Design the bar that carries the blades of a reciprocating hedge-cutter knife. Datum is the middle of the knife, on its rivet line.

Twenty blade sections, 76 mm wide at 76.2 mm pitch, sit under it side by side. Each has two 6 mm rivets 50.8 mm apart, with heads 3.6 mm high. The bar slides lengthwise between guide faces 26 mm apart, centred on the rivet line. Above the sections there is 6.86 mm of height at the front guide and 11.8 mm over the rivet line.

The drive head sits on top and is held by four M6 screws on the rivet line, at -38.1, 0, 38.1 and 76.2 mm. They reach 5.7 mm below the head's seat. It pulls and pushes with up to 2.6 kN, 1,400 strokes a minute, and the knife's own weight adds to the shaking. The bar has to slide out endways for service. Make 200 a year.

Bright flat bar, 25.4 × 6.35 mm, fits the guides almost as bought: 0.3 mm of play on each side and 0.5 mm under the front guide. Over the rivet line, bar and heads take 9.95 mm of the 11.8 mm. So it is only sawn to 1,524 mm, twenty pitches, and drilled.

The material is 42CrMo4, sold quenched and tempered. It gives the M6 threads strength in a bar only 6.35 mm thick, where the screws engage 5.7 mm, and it needs no heat treatment here that could bend a long strip.

At a rivet hole, (25.4 - 6.2) × 6.35 = 122 mm² remains. The full 2.6 kN gives 21 MPa, low enough for a load that reverses all day. A heavier bar would only add to the shaking.

Forty 6.2 mm rivet holes and the four threads are drilled from one datum in a jig. The threads stand at least 12.7 mm from any rivet. Paint is thin, and masked where parts seat.

The part in CadQuery (millimetres):

```python
"""Knife back."""

import cadquery as cq

T6 = 6.35
PITCH, TEETH = 76.2, 20
FINGER_BOLTS = [(i - (TEETH - 1) / 2) * PITCH for i in range(TEETH)]
KNIFE_X = 29.7
KNIFE_WIDE = 25.4
RIVET_SPAN, RIVET_HOLE = 50.8, 6.2
RIVETS = [y + s * RIVET_SPAN / 2 for y in FINGER_BOLTS for s in (-1, 1)]
HEAD_X = 36
HEAD_Y = FINGER_BOLTS[11]
HEAD_SCREWS = [(KNIFE_X - HEAD_X, -k * PITCH / 2) for k in range(1, 5)]  # between the rivets

KNIFE_TAPS = [(0, HEAD_Y + y) for _, y in HEAD_SCREWS]

result = (
    cq.Workplane("XY")
    .rect(KNIFE_WIDE, TEETH * PITCH)
    .pushPoints([(0, y) for y in RIVETS])
    .circle(RIVET_HOLE / 2)
    .pushPoints(KNIFE_TAPS)
    .circle(6 / 2)
    .extrude(T6)
)
```
